This is the middle shaft of a greased two-stage spur gearbox that drives a robot's wheel. It takes torque from a large gear and passes it to the wheel's gear.

Datum: z along the shaft, from the joint of case and cover.

- Two 608 bearings (8 x 22 x 7) carry it. Their housing shoulders are at z = −7 and z = 32. They are fitted to the shaft before it goes in, and 0.3 mm of end float must remain.
- The input gear, 8 mm wide with a 12 mm bore and a slot for a 4 mm key, sits at z = 2 to 10.
- The output gear has 68 teeth of module 1.5, sits at z = 11 to 23, and its centre is 63.75 mm away. The ratio is 4:1.
- Peak torque is 5 N m in both directions, at up to 688 rpm.
- Each bearing takes up to 300 N.
- We need 300 a year.

A ratio of 4:1 against 68 teeth gives a 17-tooth pinion. I cut it on the shaft itself, which saves a joint at the most heavily loaded mesh. It is 14 mm long, so it covers the 12 mm gear with 1 mm to spare at each end.

At 5 N m the teeth carry 5,000/12.75 = 392 N, or about 73 MPa at the root. The shaft is turned from tempered 42CrMo4; the teeth are hobbed and hardened, and the seats ground. Both necks are thinner than the 21.75 mm tooth root, so the hob runs out freely.

The input gear presses onto a 12.02 mm seat, up to the pinion's shoulder. Its keyway is 8 mm long and 2.5 mm deep.

The journals are 8.004 mm, a press fit, because the inner rings turn under the load. Their shoulders lie at z = 0.3 and 25. With 7 mm bearings that leaves 39 − 38.7 = 0.3 mm of float.

CAD program (FreeCAD, mm):

```python
"""Layshaft."""

import math
import FreeCAD as App
import Part
from FreeCAD import Vector

X = Vector(1, 0, 0)
Z = Vector(0, 0, 1)


def polar(radius, angle):
    return Vector(radius * math.cos(math.radians(angle)), radius * math.sin(math.radians(angle)), 0)


SLOW_MODULE = 1.5
SLOW_TEETH = (17, 68)
BACKLASH = 0.08
CAVITY = 25
LAY_BEARING = (8, 22, 7)
END_FLOAT = 0.3
LAY_SEAT = 12
PRESS = 0.02
LAY_JOURNAL, LAY_BEARING_ZS = LAY_BEARING[0] + 0.004, (END_FLOAT - LAY_BEARING[2], CAVITY)  # ISO 286 k5: both bearings are pressed on, up to the shoulders
FAST_GEAR_AT, FAST_GEAR_W, SLOW_GEAR_AT, SLOW_GEAR_W = 2, 8, 11, 12
KEYS = {"pinion": (2, 8, 1.2), "lay": (4, 8, 2.5), "gear": (6, 12, 3.5), "wheel": (5, 25, 3)}  # DIN 6885: width, length, depth in the shaft
KEY_AT = {"pinion": 6, "lay": 5.5, "gear": 18, "wheel": 64, "brake": -89}


def turned(profile):
    """A closed outline of (radius, z), revolved about z."""
    # Drawn on the -x side, so that the seam falls in a tooth gap
    points = [Vector(-r, 0, z) for r, z in profile]
    return Part.Face(Part.makePolygon(points + points[:1])).revolve(Vector(0, 0, 0), Z, 360)


def stepped(steps, start=0, lead=0.5):
    """The outline of a shaft from its steps (diameter, z where it ends), with a lead-in on each shoulder."""
    outline, radii = [], [0, *(d / 2 for d, _ in steps), 0]
    for k, (d, end) in enumerate(steps):
        r = d / 2
        outline += [(r - lead, start), (r, start + lead)] if r - radii[k] > lead else [(r, start)]
        outline += [(r, end - lead), (r - lead, end)] if r - radii[k + 2] > lead else [(r, end)]
        start = end
    return outline


def shaft(steps, start=0, lead=0.5):
    return stepped(steps, start, lead) + [(0, steps[-1][1]), (0, start)]


def tooth_ring(module, count):
    """The outline of a spur gear with 20 degree involute flanks and a tooth on +x."""
    pitch = module * count / 2
    base, tip, root = pitch * math.cos(math.radians(20)), pitch + module + 0.2, pitch - 1.25 * module
    foot = max(base, root)

    def involute(r):
        a = math.acos(base / r)
        return math.degrees(math.tan(a) - a)

    def half(r):
        return 90 / count - math.degrees(BACKLASH / 2 / pitch) + involute(pitch) - involute(max(r, base))

    def at(r, s, k):
        return polar(r, 360 * k / count + s * half(r))

    edges = []
    for k in range(count):
        if foot > root:
            edges.append(Part.LineSegment(at(root, -1, k), at(foot, -1, k)).toShape())
        edges.append(Part.Arc(at(foot, -1, k), at((foot + tip) / 2, -1, k), at(tip, -1, k)).toShape())
        edges.append(Part.LineSegment(at(tip, -1, k), at(tip, 1, k)).toShape())
        edges.append(Part.Arc(at(tip, 1, k), at((foot + tip) / 2, 1, k), at(foot, 1, k)).toShape())
        if foot > root:
            edges.append(Part.LineSegment(at(foot, 1, k), at(root, 1, k)).toShape())
        edges.append(Part.LineSegment(at(root, 1, k), at(root, -1, (k + 1) % count)).toShape())
    return Part.Face(Part.Wire(edges))


def cut_teeth(body, module, count, start, end):
    ring = tooth_ring(module, count).extrude(Z * (end - start))
    gaps = Part.makeCylinder(module * (count / 2 + 2), end - start).cut(ring)
    return body.cut(gaps.translated(Z * start))


def parallel_key(key, d):
    """The key in its place on a shaft of diameter d, on the +x side."""
    width, length, depth = KEYS[key]
    x, r = d / 2 - depth, width / 2
    low, high = KEY_AT[key] - length / 2 + r, KEY_AT[key] + length / 2 - r
    slot = Part.Wire([
        Part.LineSegment(Vector(x, -r, low), Vector(x, -r, high)).toShape(),
        Part.Arc(Vector(x, -r, high), Vector(x, 0, high + r), Vector(x, r, high)).toShape(),
        Part.LineSegment(Vector(x, r, high), Vector(x, r, low)).toShape(),
        Part.Arc(Vector(x, r, low), Vector(x, 0, low - r), Vector(x, -r, low)).toShape(),
    ])
    return Part.Face(slot).extrude(X * width)


FAST_GEAR_END, SLOW_GEAR_END = FAST_GEAR_AT + FAST_GEAR_W, SLOW_GEAR_AT + SLOW_GEAR_W
LAYSHAFT = shaft([(LAY_JOURNAL, END_FLOAT), (LAY_SEAT + PRESS, FAST_GEAR_END), (SLOW_MODULE * (SLOW_TEETH[0] + 2), SLOW_GEAR_END + 1), (11.5, CAVITY), (LAY_JOURNAL, CAVITY + LAY_BEARING[2])], LAY_BEARING_ZS[0])

layshaft = turned(LAYSHAFT)
layshaft = cut_teeth(layshaft, SLOW_MODULE, SLOW_TEETH[0], 0, CAVITY)
layshaft = layshaft.cut(parallel_key("lay", LAY_SEAT))

result = layshaft.removeSplitter()
Part.show(result)
```
